- A bearing for the idle end of a brush roller in a robot vacuum. The owner lifts it out together with the roller, without tools, to cut off hair.
- Datum: roller axis; s is the distance from the roller's middle toward this end.
- Journal: acetal, 6.0 mm across at s = 82, 5.9 mm near its tip at s = 88. The roller's end flange has its face at s = 82.
- Housing: a wall from s = 84 to 86 with a slot that is open downward. The slot's top is round, 12.2 mm across, centred on the axis, and it widens to 13.2 mm at 29 mm below.
- A latched guard closes the slot from below, with its top 12.8 mm under the axis.
- Beyond the wall there is room to s = 90.
- 1,200 rpm, no grease; 3 N in use, 10 N in a jam.
- It must not turn or walk out.
- 60,000 a year.

The slot and the guard already hold this piece up, down and sideways, so it needs no fastener, only the right outline. It is moulded in unfilled PBT, which runs dry against the acetal journal. A bush of acetal would squeal on it and wear fast at 1,200 rpm without grease, and glass fibre in the PBT would score it. The PBT must be dried before moulding, or the bush turns out brittle.

The body is a tongue 5 mm long, round at the top with 12 mm diameter, and a little wider toward its flat foot. It slides up into the slot with 0.1 mm at each side. The foot rests on the guard, 12.8 mm below the axis, so the bush can neither drop nor turn.

On the inside a flange of 18 × 21.8 mm, 1.5 mm thick, is too wide for the slot and stops the bush from walking out. Its face is at s = 82.2, so the roller has 0.2 mm before it touches.

The bore is 6.2 mm. Below it a window of 7 × 5 mm takes out the thick middle and leaves walls of about 2.5 mm, which cool evenly and keep the bore round.

The model, in build123d:

```python
"""Roller bush, of unfilled PBT to run dry on acetal. x runs aft and y up from the roller's axis; z starts at the roller's middle and runs away from this end, so z = -s."""

import math
from build123d import *

DRAFT = 0.55
ROLLER_D = 38
ROLLER_END = 86
ROLLER_Z = ROLLER_D / 2
GUARD_Z = 6.2


def polar(radius, angle, centre=(0, 0)):
    return centre[0] + radius * math.cos(math.radians(angle)), centre[1] + radius * math.sin(math.radians(angle))


def outline(*corners):
    """Through corners (x, y) or (x, y, radius)."""
    face = Face(Wire.make_polygon([c[:2] for c in corners]))
    for x, y, *radius in corners:
        if radius and radius[0]:
            face = face.fillet_2d(radius[0], [face.vertices().sort_by_distance((x, y, 0))[0]])
    return face


def rect(x0, x1, y0, y1, r=0):
    return outline((x0, y0, r), (x1, y0, r), (x1, y1, r), (x0, y1, r))


def block(at, w, h, r=0):
    return rect(at[0] - w / 2, at[0] + w / 2, at[1] - h / 2, at[1] + h / 2, r)


def disc(d, at=(0, 0)):
    return Pos(*at[:2]) * Face(Wire.make_circle(d / 2))


def link(a, b, da, db=None):
    """Two circles and their common tangents."""
    ra, rb = da / 2, (db or da) / 2
    way = math.degrees(math.atan2(b[1] - a[1], b[0] - a[0]))
    side = math.degrees(math.acos((ra - rb) / math.dist(a, b)))
    p = [polar(ra, way + side, a), polar(ra, way + 180, a), polar(ra, way - side, a), polar(rb, way - side, b), polar(rb, way, b), polar(rb, way + side, b)]
    return Face(Wire([Edge.make_three_point_arc(*p[:3]), Edge.make_line(p[2], p[3]), Edge.make_three_point_arc(*p[3:]), Edge.make_line(p[5], p[0])]))


def drafted(face, z0, z1, draft=DRAFT, on=Plane.XY):
    """The outline at z0, narrowing toward z1."""
    way = math.copysign(1, z1 - z0)
    solid = Solid.extrude(Pos(0, 0, z0) * face.face(), (0, 0, z1 - z0))
    if draft:
        sides = [f for f in solid.faces() if abs(f.normal_at().Z) < 0.5]
        solid = solid.draft(sides, Plane((0, 0, z0), z_dir=(0, 0, way)), draft)
    return on.location * solid


def pad(faces, z0, z1, draft=DRAFT, on=Plane.XY, mode=Mode.ADD):
    add([drafted(f, z0, z1, draft, on) for f in (faces if isinstance(faces, list) else [faces])], mode=mode)


def bore(faces, z0, z1, on=Plane.XY):
    pad(faces, z0, z1, 0, on, Mode.SUBTRACT)


foot = GUARD_Z - ROLLER_Z
with BuildPart() as part:
    pad(link((0, -20), (0, 0), 12.6, 12) & rect(-9, 9, foot, 9), -ROLLER_END + 2.5, -ROLLER_END - 2.5)
    pad(rect(-9, 9, foot, 9, 2), -ROLLER_END + 2.3, -ROLLER_END + 3.8, 0)
    bore([disc(6.2), block((0, -8), 7, 5, 1)], -ROLLER_END - 3, -ROLLER_END + 5)

result = part.part
```
